- Joins a robot hand to its arm. Datum: centre of the arm's shoulder, z up into the hand.
- Arm: 38 mm spigot, 8 mm long. Four M3 threads in its side, on the x and y axes, at z = 5. A 3 mm dowel in the shoulder at radius 21.75, halfway between +x and +y.
- Palm frame: flat foot at z = 20, with M3 threads at (±11.5, −9) and (±11.5, 2), and 2.5 mm dowels at (±17, −3.5).
- A 15 × 32 × 1.6 mm circuit board hangs inside on M2 screws at (0, ±13). Its plug and lead pass up to the frame at (0, −6) and need 12 × 6 mm.
- The hand's shells start at z = 12.2 and leave a 44.4 mm round opening.
- Load: 2.5 kg held 220 mm from the shoulder.
- Dry indoor use; 300 a year.

Nearly every face is round and shares one axis, so the collar is turned from 6061-T6 and then drilled and milled.

The bore is 38.03 mm, a close sliding fit. The load makes 24.5 N × 0.22 m = 5.4 N m. The spigot's fit takes most of it; even if two opposite screws took it all, they would see 5.4 / 0.038 = 142 N.

The rim is 49 mm across, which leaves a 5.5 mm wall. That puts the arm's dowel hole in the middle of the wall, with about 1.2 mm on each side, and gives the M3 heads recesses 1 mm deep. Above z = 12.2 the collar steps in to 44 mm to pass the shells.

A 4 mm roof carries the frame's screws, whose heads sit inside the bore. It is also thick enough to tap M2 for the board and to hold the pressed dowels. A 14 × 8 mm window passes the plug, with 0.5 mm to spare at the corners. At 13 × 7 mm, its 2.1 mm corner radii would cut 0.16 mm into each corner of the 12 × 6 mm that the plug needs.

The model, in CadQuery:

```python
"""Wrist collar."""

import math
import cadquery as cq

PIN = 2.5
PRESS = 0.02
LEAD_IN = 0.3
M2 = 2
M3_HOLE = 3.4
COLLAR_D, COLLAR_SHOWN = 49, 12.2
COLLAR_NECK_D, COLLAR_H, COLLAR_ROOF = 44, 20, 4
COLLAR_BORE = 38.03                             # takes the arm's 38 mm spigot, +0.02 to +0.05
COLLAR_HOLE, COLLAR_HOLE_Z, COLLAR_RECESS, COLLAR_RECESS_DEEP = 3.8, 5, 6, 1
FOOT_SCREWS = [(x, y) for x in (-11.5, 11.5) for y in (-9, 2)]
FOOT_DOWELS = [(-17, -3.5), (17, -3.5)]
WRIST_WINDOW, WRIST_WINDOW_R, WRIST_WINDOW_Y = (14, 8), 2.1, -6       # clears the corners of the 12 x 6 plug by 0.5
COLLAR_DOWEL, COLLAR_DOWEL_DEEP, COLLAR_DOWEL_R, COLLAR_DOWEL_ANGLE = 3, 6, 21.75, 45       # H7, for the dowel on the arm's shoulder
WRIST_BOARD_SCREWS = [(0, -13), (0, 13)]


def turned(point, degrees):
    c, s = math.cos(math.radians(degrees)), math.sin(math.radians(degrees))
    return point[0] * c - point[1] * s, point[0] * s + point[1] * c


ceiling, bore, rim, neck = COLLAR_H - COLLAR_ROOF, COLLAR_BORE / 2, COLLAR_D / 2, COLLAR_NECK_D / 2
collar = (
    cq.Workplane("XZ")
    .polyline([(0, ceiling), (bore, ceiling), (bore, 0.5), (bore + 0.5, 0), (rim - 0.4, 0), (rim, 0.4), (rim, COLLAR_SHOWN),
               (neck, COLLAR_SHOWN), (neck, COLLAR_H - 0.5), (neck - 0.5, COLLAR_H), (0, COLLAR_H)])
    .close()
    .revolve(360, (0, 0, 0), (0, 1, 0))
)
for angle in range(0, 360, 90):
    side = cq.Plane(origin=(*turned((rim, 0), angle), COLLAR_HOLE_Z), normal=(*turned((1, 0), angle), 0))
    collar = (
        collar.copyWorkplane(cq.Workplane(side))
        .pushPoints([(0, 0)])
        .cboreHole(COLLAR_HOLE, COLLAR_RECESS, COLLAR_RECESS_DEEP, depth=rim - bore + 1)
    )

top = cq.Workplane("XY", origin=(0, 0, COLLAR_H))
for spots, d in ((FOOT_SCREWS, M3_HOLE), (WRIST_BOARD_SCREWS, M2), (FOOT_DOWELS, PIN - PRESS)):
    collar = collar.copyWorkplane(top).pushPoints(spots).hole(d, COLLAR_ROOF)

window = cq.Sketch().rect(*WRIST_WINDOW).vertices().fillet(WRIST_WINDOW_R)
collar = collar.cut(top.center(0, WRIST_WINDOW_Y).placeSketch(window).extrude(-COLLAR_ROOF))

underside = cq.Plane(origin=(*turned((COLLAR_DOWEL_R, 0), COLLAR_DOWEL_ANGLE), 0), xDir=(1, 0, 0), normal=(0, 0, -1))
collar = (
    collar.copyWorkplane(cq.Workplane(underside))
    .pushPoints([(0, 0)])
    .cskHole(COLLAR_DOWEL, COLLAR_DOWEL + 2 * LEAD_IN, 90, depth=COLLAR_DOWEL_DEEP)
)

result = collar
```
